Bed of a belt-driven table axis, 600 a year. Datum: middle of width and travel, height of the rail seats; y toward the motor.

- Cross bars at y −267, −27 and 214: tops at z −7, M5 threads at x ±50, a notch 72.6 wide down to z −18. The outer two have an upright 6 mm dowel at x 0.
- Two rails, 15 wide, 480 long, at x ±28, centred on y −14, M3 every 40 mm. They need straight edges to lie against.
- Motor from below at y 305: 38.1 pilot, M4 on a 47.14 square. Sliding idler at y −260; its fork and its tension lug take M4 at x ±12, y −279.5 and −295. Belt 15 wide, middle at z 1, pulleys 22 across.
- Table wings pass over at z 6, from x 45 outward.
- Deck sheets, z −7 to −5, begin at x ±55.3 and slide out along y; their edges must be covered.
- End caps at y −320.5 and 336.5, each screwed to an end block that takes M4 at x ±28, 5 mm in from the bed's end.
- One stop block at each end, at x 28: M4 at y ±294 and ±304.
- Home switch in the belt channel, at x 0: M3 at y 263.5 and 280.5. Its lead goes down through the floor at y 269.
- Moving load 91 N, belt pull 125 N; solder splashes.

Everything along this bed has the same section for 657 mm, so I extrude it in 6063-T6 and mill only what must be true. Soles and dowel holes are cut from below, rail seats and shoulders from above, and then it is anodised.

A keel 72 mm wide drops into the bars' notches with 0.3 mm each side. Its underside at z −17 stays 1 mm off the notch floor, so the soles alone carry. One dowel sits in a round hole and the other in a slot, so small errors in bar spacing don't bind.

A channel 36 mm wide holds the belt and guides the idler. The motor is screwed to the underside, with 5.5 mm of thread. Each rail lies against a shoulder 2.5 mm high. A void under each seat lets the M3 threads run out after 6 mm.

The sides reach x ±59, 3.7 mm over the deck sheets with 0.3 mm of play. Their 3 mm walls stop at z 5, 1 mm under the wings.

CAD program (build123d, mm):

```python
"""Y bed. Stands on the bearers with its milled soles, and is placed by a dowel in the first and the last of them."""

from collections import namedtuple
from build123d import *

def grid(first, second):
    return [(a, b) for a in first for b in second]


def both(size, about=0):
    return (about - size, about + size)


def row(pitch, count, about=0):
    return [about + pitch * (k - (count - 1) / 2) for k in range(count)]


PITCH = {2: 0.4, 3: 0.5, 4: 0.7, 5: 0.8, 6: 1, 8: 1.25}
CORE = {2: 1.6, 3: 2.5, 4: 3.3, 5: 4.2, 6: 5, 8: 6.8}
CLEAR = {2: 2.4, 3: 3.4, 4: 4.5, 5: 5.5, 6: 6.6, 8: 9}
FIT = 0.02  # reamed this much under a pin that is pressed in, and over one that slips in
LEAD_IN = 0.4
FRAME_DOWEL = 6
DOWEL_SLOT = 1
THIN = 1.5
THICK = 2
DECK = 135
BASE_FRONT = 30
BASE_REAR = 688.5
BEARER_Y = (85, 325, 566)
BEARER_TOP = DECK - THICK
DECK_PLAY = 0.3
Slide = namedtuple("Slide", "travel start end motor idler saddle buffer home shown")  # home: 1 at the motor's end, -1 at the idler's
Y_MID = 352
Y_SEAT = DECK + 5
Y_SADDLE_L = 110
BUFFER_H = {"Buffer": 6, "Long buffer": 20}
Y_AXIS = Slide(400, BASE_FRONT + THIN - Y_MID, BASE_REAR - Y_MID, 305, -260, Y_SADDLE_L, "Long buffer", 1, 120)
HOME_AT, OVERRUN, RAIL_SPARE = 1, 5, 21  # past the travel: where the flag trips the switch, where the saddle meets a buffer, and the rail for both ends
RAIL_X = 28
RAIL_W = 15
RAIL_PITCH = 40
SHOULDER_H = 2.5
SEAT_RELIEF = 0.5
BLOCK_L = 59
BLOCK_Y = -14
CLAMP_Y = 36
CORE_HALF, CORE_BACK, CHANNEL_HALF, CHANNEL_FLOOR = 36, -17, 18, -12
VOID_X, VOID_TOP, VOID_BOTTOM = (20.5, 32), -6, -11.5
MOTOR_PILOT = 38.1
MOTOR_HOLES, PULLEY_HOLE = grid(both(23.57), both(23.57)), 26
FORK_TAIL = 26
FORK_SCREWS = [(x, -19.5) for x in both(12)]
LUG_GAP = 3
LUG_L = 12
LUG_SCREWS = [(x, 0) for x in both(12)]
FLAG_REACH = 35
SENSOR_HOLES = [(0, y) for y in both(8.5)]
LEAD_HOLE, LEAD_Y = 5.5, -3
STOP_SCREWS = [(0, y) for y in (14, 24)]
Y_HALF, Y_WALL, Y_WALL_TOP, Y_BED_SCREW, Y_FOOT = 59, 3, 5, 50, 55
Y_END_SIZE = (100, 10, 14)
LIP_TOP = 14
WAYS = {"+x": (1, 0, 0), "-x": (-1, 0, 0), "+y": (0, 1, 0), "-y": (0, -1, 0), "+z": (0, 0, 1), "-z": (0, 0, -1)}
DOWN = (Align.CENTER, Align.CENTER, Align.MAX)
CUT = Mode.SUBTRACT
RAIL_EDGE = RAIL_X - RAIL_W / 2
LUG_Y = -FORK_TAIL - LUG_GAP - LUG_L / 2


def spots(way, level, pattern):
    """Places on a face that looks along way and lies at level; pattern gives the other two coordinates in x, y, z order."""
    k = "xyz".index(way[1])
    return [Plane(origin=(*p[:k], level, *p[k:]), z_dir=WAYS[way]).location for p in pattern]


def moved(pattern, by):
    return [(a + by[0], b + by[1]) for a, b in pattern]


def holes(places, d, depth):
    with Locations(*places):
        Cylinder(d / 2, depth, align=DOWN, mode=CUT)


def tapped(places, m, depth, blind=False):
    holes(places, m, depth)
    if blind:
        holes(places, CORE[m], depth + 2 * PITCH[m])


def reamed(places, d, depth, drill_point=False):
    holes(places, d, depth)
    with Locations(*places):
        Cone(d / 2, d / 2 + LEAD_IN, LEAD_IN, align=DOWN, mode=CUT)
    if drill_point:
        with Locations(*(place * Pos(0, 0, -depth) for place in places)):
            Cone(0, d / 2, 0.3 * d, align=DOWN, mode=CUT)


def dowel_pair(way, level, pattern, depth):
    """A reamed hole that locates, and a slot in line with it that only clocks."""
    hole, slot = spots(way, level, pattern)
    reamed([hole], FRAME_DOWEL + FIT, depth)
    with BuildSketch(Plane(origin=slot.position, x_dir=slot.position - hole.position, z_dir=WAYS[way])) as shape:
        SlotCenterToCenter(DOWEL_SLOT, FRAME_DOWEL + FIT)
    extrude(shape.sketch, -depth, mode=CUT)


def panel(x, y, r=0, mode=Mode.ADD):
    """A rectangle between the limits x and y, with corners of radius r."""
    w, h = abs(x[1] - x[0]), abs(y[1] - y[0])
    with Locations((sum(x) / 2, sum(y) / 2)):
        RectangleRounded(w, h, r, mode=mode) if r else Rectangle(w, h, mode=mode)


def drawn(section, start, end):
    """Extrudes a section, given in x and z, along y."""
    extrude(Plane.XZ.offset(-start) * section, end - start, dir=(0, 1, 0))


def rail_length(axis):
    return axis.travel + BLOCK_L + RAIL_SPARE


def rail_holes(axis):
    return row(RAIL_PITCH, (rail_length(axis) - 10) // RAIL_PITCH + 1, BLOCK_Y)


def stop_place(axis, side):
    """On a rail's line, where the face behind a buffer stands; its y points away from the saddle."""
    return Pos(RAIL_X, side * (axis.travel / 2 + OVERRUN + axis.saddle / 2 + BUFFER_H[axis.buffer]), 0) * Rot(0, 0, 90 - 90 * side)


def stop_sides(axis):
    """The ends that have room for a stop block: on this bed, both."""
    return [side for side in (-1, 1) if stop_place(axis, side).position.Y > axis.start]


def sensor_y(axis):
    return CLAMP_Y + axis.home * (axis.travel / 2 + HOME_AT + FLAG_REACH)


def axis_core(half, skim):
    """What the profile has between its walls: a channel for the belt, and for each rail a seat with a shoulder and a void under it."""
    panel(both(half), (-SEAT_RELIEF, 2 * LIP_TOP), mode=CUT)
    panel(both(CORE_HALF), (VOID_TOP, skim))
    panel(both(RAIL_EDGE + skim), (VOID_TOP, SHOULDER_H))
    panel(both(CHANNEL_HALF), (CHANNEL_FLOOR, LIP_TOP), mode=CUT)
    for side in (-1, 1):
        panel([side * x for x in VOID_X], (VOID_BOTTOM, VOID_TOP), 0.8, CUT)


def drive_holes(axis):
    """Seats for rails, stop blocks, motor, idler and home switch"""
    floor = CHANNEL_FLOOR - CORE_BACK
    tapped(spots("+z", 0, grid(both(RAIL_X), rail_holes(axis))), 3, -VOID_TOP)
    tapped([stop_place(axis, side) * Pos(*at) for side in stop_sides(axis) for at in STOP_SCREWS], 4, -VOID_TOP)
    tapped(spots("+z", CHANNEL_FLOOR, moved(FORK_SCREWS, (0, axis.idler)) + moved(LUG_SCREWS, (0, axis.idler + LUG_Y))), 4, floor)
    tapped(spots("+z", CHANNEL_FLOOR, moved(SENSOR_HOLES, (0, sensor_y(axis)))), 3, floor)
    holes(spots("+z", CHANNEL_FLOOR, [(0, sensor_y(axis) + LEAD_Y)]), LEAD_HOLE, floor)
    holes(spots("-z", CORE_BACK, [(0, axis.motor)]), PULLEY_HOLE, floor)
    holes(spots("-z", CORE_BACK, [(0, axis.motor)]), MOTOR_PILOT + 0.1, 2)
    tapped(spots("-z", CORE_BACK, moved(MOTOR_HOLES, (0, axis.motor))), 4, VOID_BOTTOM - CORE_BACK)


Y_SOLE, Y_REBATE = BEARER_TOP - Y_SEAT, DECK + DECK_PLAY - Y_SEAT


def y_bed_section(skim=0):
    with BuildSketch() as section:
        panel(both(Y_HALF), (Y_REBATE, Y_WALL_TOP))
        panel(both(Y_FOOT), (Y_SOLE - skim, 0))
        panel(both(CORE_HALF), (CORE_BACK, 0), 1)
        axis_core(Y_HALF - Y_WALL, skim)
    return section.sketch


Y_BED_SCREWS = grid(both(Y_BED_SCREW), [y - Y_MID for y in BEARER_Y])
Y_END_Y = (Y_AXIS.start + Y_END_SIZE[1] / 2, Y_AXIS.end - Y_END_SIZE[1] / 2)

with BuildPart() as bed:
    drawn(y_bed_section(), Y_AXIS.start, Y_AXIS.end)
    drive_holes(Y_AXIS)
    holes(spots("+z", -SEAT_RELIEF, Y_BED_SCREWS), CLEAR[5], -SEAT_RELIEF - Y_SOLE)
    dowel_pair("-z", CORE_BACK, [(0, y - Y_MID) for y in BEARER_Y[::2]], CHANNEL_FLOOR - CORE_BACK)
    tapped(spots("+z", 0, grid(both(RAIL_X), Y_END_Y)), 4, -VOID_TOP)

result = bed.part
```
